An operator shuts a wire clamp by swinging a cam through 168 degrees. The cam needs a handle.

- The cam has a flat, 22 x 12.8 mm and 19 mm from its pivot, with an M8x1 thread 11.5 mm deep, square to the flat and in its middle. The thread's axis passes 2.5 mm beside the pivot, on the side away from the console when the clamp is wide open.
- The clamp needs 6.6 N·m at the pivot, from a hand force of about 60 N. A strong hand may push with 150 N at the very end.
- Wide open, the handle points 65 degrees from straight outward, toward a console. The console's nearest corner lies 134 mm behind the pivot and 26 mm outward. A 25 mm gap must remain for fingers.
- It is handled some 200 times a day, with bare hands, and must not unscrew or work loose.
- Quantity: 300 a year.

For 6.6 N·m at 60 N the hand must push 110 mm from the pivot. The flat already lies 19 mm out, so a 100 mm handle is enough, and wide open it stays 33.7 mm from the console.

A plain 10 mm bar of heat-treated 42CrMo4 does the job. With 150 N at its end it bends at 15,000 / 98 = 153 MPa. The weak place is the relief behind the M8x1 thread, 6.5 mm thick, which alone would see about 550 MPa. So the shoulder is drawn tight on the flat: 12 N·m gives 7.5 kN, which keeps the joint shut to about 15 N·m, just what the strong hand applies. There is little to spare, so the torque matters.

The stud is 10 mm long, 2 mm of relief and 8 mm of thread, and ends short of the hole's bottom. The free end has a 0.8 mm chamfer for the hand. Chrome outside the thread resists sweat and wear.

CAD program (build123d, mm):

```python
"""Lever. Held in a collet while the cam is screwed onto it with 12 N m, which keeps its shoulder shut under a hand's full 150 N."""

import math
from build123d import *

PITCH = {2: 0.4, 3: 0.5, 4: 0.7, 5: 0.8, 6: 1, 8: 1.25}  # ISO metric coarse
FINE = 1  # M8x1
RELIEF_W, RELIEF_R = 2, 0.5  # behind a male thread
LEVER_D, LEVER_L, LEVER_CHAMFER = 10, 100, 0.8
STUD = 8
STUD_L = 10


def outline(plane, points):
    """A polygon on a plane; a third number rounds that corner."""
    with BuildSketch(plane) as sketch:
        Polygon(*[p[:2] for p in points], align=None)
        for u, v, radius in (p for p in points if len(p) == 3):
            fillet(sketch.vertices().sort_by_distance((u, v, 0))[0], radius)
    return sketch.sketch


def turned(points, mode=Mode.ADD):
    """A profile of (diameter, z), revolved about z."""
    revolve(outline(Plane.XZ, [(p[0] / 2, *p[1:]) for p in points]), Axis.Z, mode=mode)


def thread_root(m, pitch=None):
    """The diameter of a male thread's relief, and of its chamfer's tip."""
    return m - 1.5 * (pitch or PITCH[m])


def threaded_end(m, z, length, pitch=None):
    """Profile of a threaded end, from its shoulder at z to the axis: relief, thread, chamfer. A negative length points down."""
    way, root = math.copysign(1, length), thread_root(m, pitch)
    return [(root, z, RELIEF_R), (root, z + RELIEF_W * way, RELIEF_R), (m, z + RELIEF_W * way),
            (m, z + length - (m - root) / 2 * way), (root, z + length), (0, z + length)]


with BuildPart() as lever:
    turned([(0, LEVER_L), (LEVER_D - 2 * LEVER_CHAMFER, LEVER_L), (LEVER_D, LEVER_L - LEVER_CHAMFER), (LEVER_D, 0), *threaded_end(STUD, 0, -STUD_L, FINE)])

result = lever.part
```
